A robot's wrist swings ±95° about an upright axis, driven from above, and needs its lower support, 1,200 a year, which also leads a 2.8 mm cable bundle forward from that axis, where a nylon sleeve, 11 mm across, keeps it from chafing. From the point where the upright axis meets the level tool axis, x toward the tool, a 15 × 24 × 5 bearing slides into a hub that ends at z −28.5; the tool motor's barrel, 56 mm across and open below at x 37 to 47 for the cables, has its rear cover at x 35, with M2.5 threads behind it at y ±11.75, z −20.35. The bearing takes 150 N sideways; a plate closes the underside with M2.5 screws at x −12, y ±19, a 7.4 × 7 × 3.5 mm socket must open sideways at x 39.2, and a screwdriver must reach M2.5 countersunk screws above, on a 23.5 mm radius at 0° and ±150° from x.

The strap is one piece of 6061, milled from bar: a plate 3.5 mm thick, 1 mm under the hub and 1.5 mm under the barrel, with a bearing stub and an upright lug. The stub is 15 mm across, and its 11 mm bore lets the cables through on the axis.

The lug is 4 mm thick and lies flat on the motor's rear cover. The 150 N act 35 mm from that face, so the two screws, 23.5 mm apart, each see 150 × 35 / 23.5 = 223 N, which M2.5 holds easily.

Cables run forward in a 4.5 mm slot right through the strap, which the closing plate covers from below. Two wells leave a 1 mm bar across it, to which they are tied, so that a pull never reaches the plugs. A gap in the edge takes the socket. Three 6.2 mm holes pass the 5.6 mm heads of the screws above, with their driver. But a hole right under the front screw would lie in the cables' slot, and the tied bundle would block it, as it leaves only 1.7 mm on each side. Nor could the cables be drawn down out of its way, as the bar lies under them. So the front hole is 30° aside on the same radius, away from the socket's gap. The screws stay still with the hub, and the wrist is swung 30° to bring this hole under the front one; the other two are reached with the wrist straight. That leaves 11.75 − 2.25 − 3.1 = 6.4 mm of metal between slot and hole, and 4.3 mm beside the 9 mm wells.

CAD program (FreeCAD, mm):

```python
"""Wrist strap. The origin and z are the brief's, but x points away from the tool, so the brief's x 35 is -35 here.
J5 is the upright joint and J6 the tool's; SMALL is the drive that each of them has."""

import math
import FreeCAD as App
import Part
from FreeCAD import Vector

LEAD = 0.3
FLOAT = 0.3
CLEAR = {2: 2.4, 2.5: 2.9, 3: 3.4, 4: 4.5, 5: 5.5, 6: 6.6}  # ISO 273 medium
SINK = 2.24  # ISO 10642 head, in diameters
TIE_BAR = 1
TIE_HOLE = (3, 2.4)
TIE_ROOM = 8
SMALL = dict(d=56, bolt_r=23.5, length=45, cover_h=2)
COVER_SCREWS = (-30, 30, 180)
IDLER = (15, 24, 5)
IDLER_COVER_H = 3
IDLER_HUB_H = 4.5
IDLER_BORE = 11
J5_FACE, J6_FACE = 24, 82
STRAP_Z = -29.5
STRAP_H = 3.5
STRAP_HALF = 17
STRAP_END = 47
LUG_H = 4
LUG_TOP = -16
WRIST_CAP_SCREWS = [(12, y) for y in (-19, 19)]
STRAP_SLOT, STRAP_TIE, STRAP_BAR_Z, STRAP_ACCESS = 4.5, -18.3, -31.1, 6.2  # the harness's way and its tie; holes through which J5's cover is screwed on
FRONT_ACCESS = 210  # angle of the front screw's hole, clear of the harness; the wrist is swung 30 degrees to bring it under that screw
TOOL_SOCKET, TOOL_SOCKET_X = (7.4, 7, 3.5), -39.2  # in the strap's edge
Z = Vector(0, 0, 1)


def polar(r, angle):
    return r * math.cos(math.radians(angle)), r * math.sin(math.radians(angle))


def circle_of(r, angles, z):
    return [Vector(*polar(r, a), z) for a in angles]


def line(a, b):
    return Part.LineSegment(a, b).toShape()


def arc(a, middle, b):
    return Part.Arc(a, middle, b).toShape()


def drilled(d, depth, at):
    """A hole's cylinder, down from the given point."""
    return Part.makeCylinder(d / 2, depth, at - Z * depth)


def countersunk(size, depth, at, way):
    head, shank = SINK * size / 2, CLEAR[size] / 2
    return Part.makeCone(head, shank, head - shank, at, way).fuse(Part.makeCylinder(shank, depth, at, way))


def idler_stub(bearing, shoulder, z, play=FLOAT):
    """A stub axle that stands on the given height."""
    r, top = bearing[0] / 2, shoulder + bearing[2]
    return [
        Part.makeCylinder(r + 1.2, shoulder - play, Vector(0, 0, z)),
        Part.makeCylinder(r, top - LEAD, Vector(0, 0, z)),
        Part.makeCone(r, r - LEAD, LEAD, Vector(0, 0, z + top - LEAD)),
    ]


def strap_outline(z):
    r, blend, corner = SMALL["d"] / 2, 8, 4
    # centre of the blend between the round and the straight side, and its end on the round
    cy = STRAP_HALF + blend
    cx = -math.sqrt((r + blend) ** 2 - cy ** 2)
    tx, ty = cx * r / (r + blend), cy * r / (r + blend)
    mx, my = polar(blend, (math.degrees(math.atan2(-cy, -cx)) - 90) / 2)
    mx, my = cx + mx, cy + my
    ex, ey = corner - STRAP_END, STRAP_HALF - corner
    kx, ky = polar(corner, 135)
    kx, ky = ex + kx, ey + ky
    return Part.Face(Part.Wire([
        arc(Vector(tx, -ty, z), Vector(r, 0, z), Vector(tx, ty, z)),
        arc(Vector(tx, ty, z), Vector(mx, my, z), Vector(cx, STRAP_HALF, z)),
        line(Vector(cx, STRAP_HALF, z), Vector(ex, STRAP_HALF, z)),
        arc(Vector(ex, STRAP_HALF, z), Vector(kx, ky, z), Vector(-STRAP_END, ey, z)),
        line(Vector(-STRAP_END, ey, z), Vector(-STRAP_END, -ey, z)),
        arc(Vector(-STRAP_END, -ey, z), Vector(kx, -ky, z), Vector(ex, -STRAP_HALF, z)),
        line(Vector(ex, -STRAP_HALF, z), Vector(cx, -STRAP_HALF, z)),
        arc(Vector(cx, -STRAP_HALF, z), Vector(mx, -my, z), Vector(tx, -ty, z)),
    ]))


def slot(x1, x2, width, z, height):
    """A slot along x, from x1 up to x2, between the centres of its round ends."""
    r = width / 2
    return Part.Face(Part.Wire([
        line(Vector(x1, -r, z), Vector(x2, -r, z)),
        arc(Vector(x2, -r, z), Vector(x2 + r, 0, z), Vector(x2, r, z)),
        line(Vector(x2, r, z), Vector(x1, r, z)),
        arc(Vector(x1, r, z), Vector(x1 - r, 0, z), Vector(x1, -r, z)),
    ])).extrude(Z * height)


back, bottom = SMALL["length"] + SMALL["cover_h"] - J6_FACE, STRAP_Z - STRAP_H
shoulder = J5_FACE - SMALL["length"] - IDLER_COVER_H - IDLER_HUB_H - STRAP_Z
stub_top = shoulder + IDLER[2]

strap = strap_outline(bottom).extrude(Z * STRAP_H)
lug = Part.makeBox(LUG_H, 2 * STRAP_HALF, LUG_TOP - STRAP_Z, Vector(back, -STRAP_HALF, STRAP_Z))
strap = strap.multiFuse(idler_stub(IDLER, shoulder, STRAP_Z) + [lug]).removeSplitter()

cuts = [drilled(IDLER_BORE, stub_top + STRAP_H, Vector(0, 0, STRAP_Z + stub_top))]
for angle in COVER_SCREWS[:2]:
    across, y = polar(SMALL["bolt_r"], angle)
    cuts.append(countersunk(2.5, LUG_H, Vector(back + LUG_H, y, -across), Vector(-1, 0, 0)))

# way for the harness
cuts.append(slot(STRAP_TIE + STRAP_SLOT, -1, STRAP_SLOT, bottom, STRAP_H + 1))
cuts.append(slot(6 - STRAP_END, STRAP_TIE - STRAP_SLOT, STRAP_SLOT, bottom, STRAP_H + 1))
socket_w = TOOL_SOCKET[0] + 0.2
cuts.append(Part.makeBox(socket_w, STRAP_HALF, STRAP_H + 1, Vector(TOOL_SOCKET_X - socket_w / 2, 0, bottom)))

# the harness is tied to the bar between these wells
cuts.append(drilled(TIE_ROOM + 1, STRAP_Z - STRAP_BAR_Z, Vector(STRAP_TIE, 0, STRAP_Z)))
cuts.append(drilled(TIE_ROOM + 1, STRAP_BAR_Z - TIE_BAR - bottom, Vector(STRAP_TIE, 0, STRAP_BAR_Z - TIE_BAR)))
for hand in (-1, 1):
    cuts.append(drilled(TIE_HOLE[0], TIE_BAR, Vector(STRAP_TIE, hand * TIE_HOLE[1], STRAP_BAR_Z)))

for p in circle_of(SMALL["bolt_r"], (*COVER_SCREWS[:2], FRONT_ACCESS), STRAP_Z):
    cuts.append(drilled(STRAP_ACCESS, STRAP_H, p))
for x, y in WRIST_CAP_SCREWS:
    cuts.append(drilled(2.5, STRAP_H, Vector(x, y, STRAP_Z)))

for tool in cuts:
    strap = strap.cut(tool)

result = strap.removeSplitter()
Part.show(result)
```
